- 600 a year, for the base of an indoor mobile robot.
- Holds the lower edge of a removable 3 mm plastic skirt to the steel chassis, and covers the end of a frame tube.
- Datum: the skirt's 5.5 mm hole, which takes an M5 x 10 screw from outside. The skirt leans in 1° toward the top and ends 5.5 mm below the datum; nothing may hang lower.
- Chassis tray: 3 mm steel, top face 57.5 mm above the datum, with a notch 14.4 mm wide in its edge.
- Frame tube: 30 mm square, 2 mm wall, lying on the tray. Its end meets the back of this part. The tube is coated after assembly, so it must be able to vent and drain.
- Load: a 200 N shove inward, 10 mm above the datum.

This is a short cantilever hanging from the tray. The shove acts 44.5 mm below the tray's underside, so the root carries 200 × 44.5 = 8,900 N mm.

In S235, 14 mm wide and 6 mm thick, that gives 8,900 / 84 mm³ = 106 MPa. A 4 mm plate would reach 238 MPa and yield. The 6 mm also gives the M5 screw its thread without a nut.

The shape is a flat laser-cut T. The 14 mm leg drops through the notch and the 20 mm head rests on the tray by its shoulders, so the part hangs at the right height for welding. The head runs up to the top of the tube. It is narrower than the tube's 26 mm inside, which leaves a 3 mm vent at each side.

The foot ends level with the skirt, with its corners rounded to 2 mm. The thread is cut after welding, through a jig, so that it meets the skirt's hole.

The model, in CadQuery:

```python
"""Skirt tab."""

import math
import cadquery as cq

HEM = 25
SHELL_T = 3
SHELL_DRAFT = 1  # the skirt leans in to leave its forming tool
SKIRT_SCREW_Z = 30.5
HATCH_SCREW_Z = 103
TRAY_Z, SHEET_T = 85, 3
TRAY_TOP = TRAY_Z + SHEET_T
TUBE = 30
TUBE_TOP = TRAY_TOP + TUBE
TAB_W = 14
TAB_HEAD = 20
TAB_T = 6
TAB_GAP = 0.1
TAB_BACK = SHELL_T + TAB_GAP + TAB_T

HATCH_TAB_SCREWS = [(0, 0), (0, HATCH_SCREW_Z - SKIRT_SCREW_Z)]
screws = HATCH_TAB_SCREWS[:1]

foot, shoulder, top = (z - SKIRT_SCREW_Z for z in (HEM, TRAY_TOP + TAB_BACK * math.sin(math.radians(SHELL_DRAFT)), TUBE_TOP))
half = [(TAB_W / 2, foot), (TAB_W / 2, shoulder), (TAB_HEAD / 2, shoulder), (TAB_HEAD / 2, top)]
tab = (
    cq.Workplane("XY")
    .polyline(half + [(-x, y) for x, y in reversed(half)])
    .close()
    .pushPoints(screws)
    .circle(5 / 2)
    .extrude(TAB_T)
    .edges("|Z")
    .edges("<Y")
    .fillet(2)
)

result = tab
```
